A vacuum pump with its tray, 88 kg together, stands on two parallel runners and is drawn out sideways onto a pallet truck when it is changed; 60 runners are needed a year. Each slides in a plastic channel 31 mm wide and 5.5 mm deep and, measured from the fixed stop that its inner end butts against, carries two rubber mounts at 63.3 and 438.3 mm, is locked by an M8 screw at 655.5 mm, and must end before a side panel at 674.5 mm. The mounts' M8 studs reach 13 mm down through the tray's 1.5 mm floor, the tray must clear the channel's edges, and the runner has to bridge the gap to the truck while a strap pulls at its outer end.

Sixty plain bars a year call for stock: aluminium 6061-T6 flat, 30 x 12 mm, sawn to 664 mm, drilled and tapped. The 30 mm width leaves 0.5 mm each side in the channel. The 12 mm thickness does three things. It lifts the tray 6.5 mm above the channel's edges. It takes the 11.5 mm of stud that remain below the tray, so nothing pokes out to score the plastic. And it carries the pump across the gap: even held only at its ends, with 216 N on each mount, the runner sees 163 × 226 / ((30 − 8) × 12²/6) = 70 MPa at the tapped hole. The 9 mm hole near the outer end takes the lock screw in service. Once that screw is out, the strap hooks into the same hole, so no separate pulling eye is needed.

The part in OpenSCAD (millimetres):

```openscad
// Pump runner. Pump, mounts and drip tray ride out on two of these through the left bay, onto a pallet truck; a strap hooks into the lock screws' holes.

$fn = 96;
eps = 0.01;

SIDES = [-1, 1];
CLEAR_8 = 9;
WIDTH = 1050;
ROOF_LAP = 2;
FRAME_X = WIDTH / 2 - ROOF_LAP;
RAIL = 45;
DATUM_X = -155;
WEB = 3.9;  // centring rings, face to face
VALVE_LEG = 88;
REDUCER = 50;
ELBOW_LEG = 65;
PUMP_INLET = -270;
PUMP_FEET_X = 375;
RUNNER = [30, 12];
RUNNER_X = [-509, 155];
PUMP_AT_X = DATUM_X - VALVE_LEG - REDUCER - ELBOW_LEG - 2 * WEB - PUMP_INLET;

RUNNER_LOCK_X = RAIL / 2 - FRAME_X;

wide = RUNNER[0];
thick = RUNNER[1];

module hole(d, x) {
    translate([x, 0, -eps])
        cylinder(d = d, h = thick + 2 * eps);
}

// The pump's middle is at x = 0.
translate([-PUMP_AT_X, 0, 0])
    difference() {
        translate([RUNNER_X[0], -wide / 2, 0])
            cube([RUNNER_X[1] - RUNNER_X[0], wide, thick]);
        for (s = SIDES)
            hole(8, PUMP_AT_X + s * PUMP_FEET_X / 2);
        hole(CLEAR_8, RUNNER_LOCK_X);
    }
```
